The soft end seal of a small carriage needs a stiff core, which two M2 screws clamp flat against a plastic cap. The seal is moulded onto it afterwards.

Datum: rail base z = 0, middle plane y = 0. The cap's face is 26 mm wide, from z = 5 to 19.6, and the seal needs some soft edge all round. These pass through:

- a turning screw, 7.7 mm, at z = 13;
- two 2.5 mm pins at y = ±5.7, z = 7.3, inside soft sleeves;
- a grease boss, 4.6 mm, at y = 5.9, z = 17.

The clamping screws have 3.8 mm heads and sit at y = ±10, z = 13.4, at 0.1 N m. The cap has 1.8 mm hollows at y = ±2 and ±10.4, z = 7.2, and at y = ±6.3, z = 12, which the moulding may use. Thickness up to 0.7 mm. 24,000 a year.

Clamped directly, a soft seal would creep and the screws would come loose. At 0.1 N m each M2 screw pulls with about 250 N, which is some 33 MPa under its head. Steel takes that easily, so the core is DC01 sheet, 0.5 mm thick.

It is 24.6 mm wide and runs from z = 5.9 to 15.9, which leaves 0.7 mm of soft edge at the sides and 0.9 below. A 9.6 mm opening clears the screw and widens upward to the top edge, which also clears the grease boss. Two notches 3.8 mm wide come up from below round the pins. The narrowest neck left between notch and opening is about 1.4 mm.

Six 1 mm holes lie over the cap's hollows. The moulding flows through them and forms heads behind, so it holds even if the bond fails.

All of it is flat, so it is pierced and blanked, tumbled, and phosphated as a key for the bonding agent.

CAD program (OpenSCAD, mm):

```openscad
// Seal carrier.

$fn = 96;

AXIS_Z = 13;  // height of the screw
CLEAR_M2 = 2.2;  // clearance hole for M2
CAP_SCREW_Y = 10;
CAP_SCREW_Z = 13.4;
CAP_R = 0.6;
STOP_PIN_Y = 5.7;
STOP_PIN_Z = 7.3;
CARRIER_T = 0.5;
CARRIER_W = 24.6;
CARRIER_Z = [5.9, 15.9];
CARRIER_GAP = 9.6;
CARRIER_NOTCH_W = 3.8;
RIVET_D = 1;
RIVETS = [[2, 7.2], [6.3, 12], [10.4, 7.2]];  // their places on each side
STOP_PINS = [for (side = [-1, 1]) [side * STOP_PIN_Y, STOP_PIN_Z]];

// A closed outline from its right half.
function mirrored(half) =
    concat(half, [for (i = [len(half) - 1 : -1 : 0]) [-half[i][0], half[i][1]]]);

// The steel carrier in an end seal: (y, z).
module carrier_outline() {
    difference() {
        offset(r = CAP_R) offset(delta = -CAP_R)
            difference() {
                translate([-CARRIER_W / 2, CARRIER_Z[0]])
                    square([CARRIER_W, CARRIER_Z[1] - CARRIER_Z[0]]);
                translate([0, AXIS_Z]) {
                    circle(d = CARRIER_GAP);
                    polygon(mirrored([
                        [CARRIER_GAP / 2 - 0.2, -0.5],
                        [CAP_SCREW_Y - 0.5, CARRIER_Z[1] - AXIS_Z + 0.5]
                    ]));
                }
                for (p = STOP_PINS)
                    translate(p)
                        hull() {
                            circle(d = CARRIER_NOTCH_W);
                            translate([0, -CARRIER_NOTCH_W]) circle(d = CARRIER_NOTCH_W);
                        }
            }
        for (side = [-1, 1])
            translate([side * CAP_SCREW_Y, CAP_SCREW_Z]) circle(d = CLEAR_M2);
        for (p = mirrored(RIVETS))
            translate(p) circle(d = RIVET_D);
    }
}

rotate([90, 0, 90])
    linear_extrude(height = CARRIER_T)
        carrier_outline();
```
